- Supports a plastic fuel tank, 794 mm long and 214 wide, on the frames of a small aircraft.
- Datum: the tank's front end. Six level frame tops, each 6 mm thick, begin at 105, 307, 336, 554, 648 and 795 mm. The floor is bonded to them.
- The tank's sump hangs 70 mm below its bottom: 130 mm long, 150 wide, with upright corners of 20 mm radius, centred at 220 mm, with a 4 mm fillet round its root.
- The frames at 307 and 554 mm rise past the floor from 80 mm off the centre line outward, to stop the tank.
- Landing-gear screws between the frames at 554 and 648 mm, up to 54 mm off centre, must be reachable with the tank out.
- Straps pass round tank and floor at 129 and 705 mm.
- Tank and fuel: 17 kg at 3.8 g.
- Quantity: 12 a year.

A soft tank resting on six narrow edges would sag and wear, so the floor spreads its weight. It is flat 6061-T6, 2 mm thick, laser-cut to 801 × 214 mm and long enough to reach over the last frame.

The load is 17 × 37.3 = 634 N, or 0.8 N per mm of length. The longest gap between frames is 212 mm, which gives 4.5 N·m. Beside a 150 mm wide window 64 mm of plate remain, so the stress is about 105 MPa, well under the alloy's yield of 275 MPa in that temper. That allows four lightening windows.

The sump's opening is 140 × 160 mm, which clears the fillet by 1 mm all round. A window 88 × 130 mm fills the bay over the landing gear's screws. Four notches, 6.4 mm wide, let the two stopping frames rise through the edges, and they also locate the floor.

The model, in CadQuery:

```python
"""Tank floor. x runs aft from the aircraft's nose, so the tank's front end lies at x = 895; z = 0 is the floor's underside."""

import cadquery as cq

PORT, STARBOARD = -1, 1
SIDES = {PORT: "Port", STARBOARD: "Starboard"}
PLY = 6
FRAMES = {"Nose": (190, 420), "Battery": (464, 425), "Payload front": (616, 430), "Payload rear": (882, 430), "Tank": (1000, 461),
          "Wing front": (1202, 461), "Wing rear": (1230.7, 461), "Gear front": (1449, 461), "Gear rear": (1543, 461), "Shelf": (1690, 461)}  # front face, top
TANK_X = 895
TANK_HALF = 107
TANK_FLOOR = 2
WAISTS = ("Wing front", "Gear front")
STOP_Y = 80
SUMP_X, SUMP, SUMP_CORNER, SUMP_BLEND = 1115, (130, 150, 70), 20, 4
MAIN_X = 1499


def window(spots, width, height, radius=0):
    body = cq.Workplane("XY").pushPoints(spots).rect(width, height).extrude(TANK_FLOOR)
    return body.edges("|Z").fillet(radius) if radius else body


GEAR_BAY = FRAMES["Gear rear"][0] - FRAMES["Gear front"][0] - PLY

x0, x1 = TANK_X, FRAMES["Shelf"][0] + PLY
result = (
    window([((x0 + x1) / 2, 0)], x1 - x0, 2 * TANK_HALF, 6)
    .cut(window([(x, 0) for x in (945, 1280, 1380, 1600)], 56, 150, 20))
    .cut(window([(SUMP_X, 0)], *(size + 2 * SUMP_BLEND + 2 for size in SUMP[:2]), SUMP_CORNER + SUMP_BLEND + 1))
    .cut(window([(MAIN_X, 0)], GEAR_BAY, 130, 8))  # the way to the legs' screws
    .cut(window([(FRAMES[name][0] + PLY / 2, side * (STOP_Y + 20)) for name in WAISTS for side in SIDES], PLY + 0.4, 40.4))
)
```
